The spindle joins a pool cleaner's hose to the turning side of a swivel.

Datum: the end of the hose, with plus into the hose.
- Hose: 1 1/4 inch, soft, 32 mm bore.
- Hose nut: 19 mm long, 35.4 mm bore at its lip and 38 mm inside the thread that grips the hose, sitting from −7 to 12. It must slide back 12 mm while the hose goes on. Its lip pulls on an O-ring, 33 × 3 mm, centred at −3.
- Swivel: a journal ring of ASA, its end face at −19.1, with a bore tapering from 26.6 to 26.5 mm over the 7 mm behind that face. This joint is permanent and watertight. The swivel's cap ends at −19.5.

Water at up to 2.1 bar and a 40 N pull on the hose together load the joint with about 160 N. Keep the waterway at least 20 mm wide. 60,000 a year.

To make a permanent joint with an ASA ring, I mould the spindle in ASA and bond it. The stub is 26.6 mm across, 6.9 mm long and tapered like the ring. Its bond of about 540 mm² carries 160 N at 0.3 MPa.

From the stub to the hose the body is 35 mm across and plain, apart from the O-ring's groove. The nut can therefore slide back its 12 mm, to −19, and stays 0.5 mm short of the cap. The groove has a 33 mm root and runs from −5 to −1.5, with a collar ahead of it that takes the nut's pull.

Inside the hose a 33 mm neck ends in a 35 mm bead, over which the 32 mm bore has to stretch. A taper to 31.6 mm at the tip starts the hose.

The waterway is 28 mm or more, and 22.8 at the stub's end. The mould splits along the axis for groove and bead, with one core through the bore.

CAD program (CadQuery, mm):

```python
"""Swivel spindle."""

import cadquery as cq

INLET_CAP_FROM = 14
INLET_CAP_TO = 33
STUB_D, STUB_END, STUB_FOOT = 26.6, 26.5, INLET_CAP_TO + 0.4
SPIGOT_D = 35
NECK_D = 33
HOSE_BORE = 32
SPIGOT_L = 20
BEAD_FROM = 12.5
SWIVEL_FROM = 273
NUT_L = 19
RING_CORD = 3
RING_COLLAR = 1.5
SWIVEL_AT = SWIVEL_FROM - INLET_CAP_FROM  # the swivel's own zero: its cap runs from 14 to 33 beyond it
LEAD_FROM = SWIVEL_AT + INLET_CAP_TO + NUT_L + 0.5


def spigot_end(z, way=1):
    """What takes the 1 1/4 inch hose, which ends at z: the groove for the ring on which the nut pulls, a collar, the neck and the bead.

    The nut shuts the hose in right behind the bead, over which its wall of 3.4 would have to pass through a gap of 1.5.
    """
    r, neck, groove = SPIGOT_D / 2, NECK_D / 2, -RING_COLLAR - RING_CORD - 0.5
    steps = [
        (r, groove - 0.1), (neck, groove), (neck, -RING_COLLAR - 0.05), (r, -RING_COLLAR), (r, -0.1), (neck, 0),
        (neck, BEAD_FROM), (r, BEAD_FROM + 0.3), (r, BEAD_FROM + 2.5), (HOSE_BORE / 2 - 0.2, SPIGOT_L),
    ]
    return [(radius, z + way * s) for radius, s in steps]


r, foot, end = STUB_D / 2, SWIVEL_AT + STUB_FOOT - LEAD_FROM, SWIVEL_AT + STUB_END - LEAD_FROM
spindle = (
    cq.Workplane("XZ")
    .polyline([
        (r - 1.9, end), (r - 0.4, end), (r - 0.07, end + 0.4), (r, foot), (SPIGOT_D / 2, foot + 0.3),
        *spigot_end(0),
        (14.4, SPIGOT_L), (14, foot + 4), (r - 1.8, foot + 1),
    ])
    .close()
    .revolve(360, (0, 0, 0), (0, 1, 0))
)

result = spindle
```
